A thin radio antenna runs across the tail of a small quadcopter, below its main plate. Near the root of its right arm it needs a holder, which shares the screw that comes down through the right guard. The datum is that screw's axis at the main plate's underside.

- The M2 screw comes from above and ends 6.6 mm below the datum. Its lock nut is 4 mm across flats with a body 1.6 mm high and, below that, a locking collar 0.6 mm high. There is no room for a spanner, so the holder must keep the nut from turning.
- The main plate is 2.5 mm thick and has a 2.2 mm hole 3.3 mm inboard. A peg of the block above the plate fills the upper 1.1 mm of that hole.
- The antenna wire is 1.2 mm thick. It passes 3.9 mm inboard, 5 mm aft and 8.7 mm below the datum, and falls 3 degrees outward.
- The wire goes in from behind by hand and can be taken out again.
- 400 a year.

The wire needs a springy eye and the nut a tight pocket. PA12 gives both, and powder printing forms the slanting eye without a tool.

The body is 8.4 x 6 mm and 5 mm deep. Its hexagonal pocket starts 3.4 mm down and is drawn 0.04 mm tighter than the nut, which is pressed in on the bench. The press alone doesn't surely hold it: a printed pocket varies by some 0.2 mm either way, and M2 nuts may be only 3.82 mm across flats. A tight nut is drawn in with a spare screw, and a loose one gets a drop of glue on its flats, clear of the thread. The screw then passes the nut's locking collar by 1 mm. A peg in the main plate's second hole takes the tightening torque, and the screw hole has a widened mouth, since the screw arrives blind.

An arm reaches down and aft to the eye, which is 2 mm wide. Its mouth is 0.6 mm for a 1.2 mm wire, so the wire snaps in. A slit runs 4.6 mm forward from the seat's middle and lets both lips bend along their length.

The part in build123d (millimetres):

```python
"""Right clip. Hangs under the main plate, and holds the tail antenna and the nut of its screw. Its origin is under the main plate, on its screw."""

from math import radians, tan
from build123d import *

M2_CLEAR = 2.2
M2_MOUTH = 2.8
NUT_FLATS, NUT_BODY = 4, 1.6
PEG_D, PEG_LENGTH, LEAD_IN = 1.8, 1.1, 0.3  # pegs that clock the fittings in M2 clearance holes
DECK, MAIN_T = 34.5, 2.5  # main plate: height of its top face, thickness
UNDER = DECK - MAIN_T
TAIL_PEG = 3.3
TAIL_SCREW = (18.7, 50.5)
TAIL_POST_W = 6
DIPOLE_Y = 55.5
DIPOLE_Z = UNDER - 7.9
DIPOLE_DROOP = 3
DIPOLE_D = 1.2
CLIP_X = 14.8
CLIP_FLANGE = 3.4
EYE_D = 3.6
EYE_W = 2
EYE_MOUTH = 0.6
EYE_ARM = 4.6


def turned(profile):
    """A round piece from its half section (r, z)."""
    with BuildPart() as piece:
        with BuildSketch(Plane.XZ):
            Polygon(*profile, align=None)
        revolve(axis=Axis.Z)
    return piece.part


def peg():
    r = PEG_D / 2
    return turned([(0, -PEG_LENGTH), (r - LEAD_IN, -PEG_LENGTH), (r, LEAD_IN - PEG_LENGTH), (r, 0), (0, 0)])


def dipole_plane(x):
    """Square to the right arm of the tail antenna, x from the middle; its own x points aft."""
    return Plane((x, DIPOLE_Y, DIPOLE_Z - x * tan(radians(DIPOLE_DROOP))), x_dir=(0, 1, 0), z_dir=(1, 0, -tan(radians(DIPOLE_DROOP))))


def eye_gap(slit):
    """Seat for the tail antenna's wire, with a narrow mouth, a lead-in, and a slit behind that lets the lips spring."""
    half = EYE_MOUTH / 2
    with BuildSketch() as gap:
        Circle(DIPOLE_D / 2)
        Polygon((-slit, -half), (0.8, -half), (EYE_D, -1.9), (EYE_D, 1.9), (0.8, half), (-slit, half), align=None)
    return gap.sketch


x, y = TAIL_SCREW
eye = Plane(Pos(-x, -y, -UNDER) * dipole_plane(CLIP_X).location)
with BuildPart() as clip:
    with BuildSketch():
        with Locations((-1, 0)):
            RectangleRounded(8.4, TAIL_POST_W, 1)
    extrude(amount=-CLIP_FLANGE - NUT_BODY)
    with BuildSketch(Plane.XY.offset(-CLIP_FLANGE)):
        RegularPolygon(NUT_FLATS / 2 - 0.02, 6, major_radius=False)
    extrude(amount=-NUT_BODY, mode=Mode.SUBTRACT)
    with BuildSketch(Plane.YZ.offset(CLIP_X - x)):
        with Locations((eye.origin.Y, eye.origin.Z)):
            Circle(EYE_D / 2)
            Rectangle(EYE_ARM + 2, 2.4, align=(Align.MAX, Align.CENTER))
        with Locations((eye.origin.Y - EYE_ARM, 0)):
            Rectangle(2, -eye.origin.Z, align=Align.MAX)
    extrude(amount=EYE_W / 2, both=True)
    extrude(eye * eye_gap(EYE_ARM), EYE_W, both=True, mode=Mode.SUBTRACT)
    CounterSinkHole(M2_CLEAR / 2, M2_MOUTH / 2, counter_sink_angle=90)
    with Locations(Location((-TAIL_PEG, 0, 0), (180, 0, 0))):
        add(peg())

result = clip.part
```
